A fraction collector's tubes and bottles stand in a tray that catches spills and lifts out for washing. 100 are needed a year.

Datum: x from the base's middle, y rearwards, z from the bench.

- Stands on a flat deck at z 22.
- Two holes in the deck, 8.5 mm wide, place it: at (0, -8), which is also the drain, and at (-33, 272). Pegs of 8 mm are joined to the tray from below.
- The column above ends at z 48. The tray must lift 2.5 mm off its pegs and slide out under it.
- Floor space: a rack from x -146 to 76, y 0 to 200, and bottles from x 100 to 152, y 14 to 270.
- A shelf rests on the rim, with 3 mm studs at (126, -21) and (171, 220).
- Holds 1.5 L if the drain blocks, with no vessels in it.
- Salt, acid, caustic.

A wide, shallow, washable tray at 100 a year is a job for vacuum forming: one simple tool and no mould. Polypropylene withstands acid and caustic, and the pegs can be welded to it.

The sheet is drawn over a ring-shaped ridge, which makes a hollow rim round a sunken floor. The rim stiffens the tray and is wide enough to seat the shelf, whose two 3.5 mm holes are drilled in its top. All walls lean about 5 degrees, so the tray leaves its tool.

Outside it measures 356 x 320 mm. The floor, 327 x 291 mm, holds both rack and bottles. The rim's top is at z 45, which leaves 3 mm under the column, enough to lift the tray off its 2.5 mm pegs. From floor to rim is 21 mm, so it holds about 2 L.

The outer lip is trimmed at z 36. A 6 mm hole opens into the hollow drain peg. The floor is level, so a film stays behind and has to be wiped.

CAD program (CadQuery, mm):

```python
"""Drip tray."""

import cadquery as cq

BASE_TOP = 22
DRAIN_Y = -8
DRIP_HALF, DRIP_Y, DRIP_RIM, DRIP_LIP, DRIP_WALL = 178, (-28, 292), 45, 36, 2
DRIP_FLOOR = BASE_TOP + DRIP_WALL
PEG_D = 8
PEG_WALL = 1
JAR_X = 126
SHELF_STUDS = [(JAR_X, DRIP_Y[0] + 7), (DRIP_HALF - 7, 220)]  # they drop into the tray's rim, one way only


def outline(z, inset):
    """The tray's rounded rectangle at this height, drawn in by an inset."""
    return (
        cq.Sketch()
        .rect(2 * (DRIP_HALF - inset), DRIP_Y[1] - DRIP_Y[0] - 2 * inset)
        .vertices()
        .fillet(22 - inset)
        .moved(cq.Location((0, sum(DRIP_Y) / 2, z)))
    )


def tapered(low, high):
    """A rounded rectangle that is drawn in by an inset at each of two heights: low and high are (z, inset)."""
    return cq.Workplane("XY").placeSketch(outline(*low), outline(*high)).loft(ruled=True)


def drip_ridge(wall, low):
    """The ring-shaped ridge that the drip tray is formed over (wall 0), or the tray's upper skin."""
    top, lift = DRIP_RIM - DRIP_WALL + wall, BASE_TOP + wall
    return (
        tapered((low, DRIP_WALL - wall - 0.09 * (DRIP_LIP - low)), (top, DRIP_WALL - wall + 0.09 * (top - DRIP_LIP)))
        .cut(tapered((lift, 12.5 + wall), (top, 10.5 + wall)))
        .faces(">Z")
        .edges()
        .fillet(1.5 + wall)
        .faces("|Z")
        .faces(">Z[-2]")
        .edges()
        .fillet(4 - wall)
    )


# the lip is trimmed
trim = (
    cq.Workplane("XY", origin=(0, sum(DRIP_Y) / 2, 0))
    .rect(500, 500)
    .extrude(DRIP_LIP)
    .cut(cq.Workplane("XY").placeSketch(outline(0, 6)).extrude(DRIP_LIP))
)

tray = drip_ridge(DRIP_WALL, BASE_TOP - 1).cut(drip_ridge(0, BASE_TOP - 2)).cut(trim)
tray = (
    tray.copyWorkplane(cq.Workplane("XY", origin=(0, 0, DRIP_FLOOR)))
    .pushPoints([(0, DRAIN_Y)])
    .hole(PEG_D - 2 * PEG_WALL, DRIP_WALL)
    .copyWorkplane(cq.Workplane("XY", origin=(0, 0, DRIP_RIM)))
    .pushPoints(SHELF_STUDS)
    .hole(3.5, DRIP_WALL)
)

result = tray
```
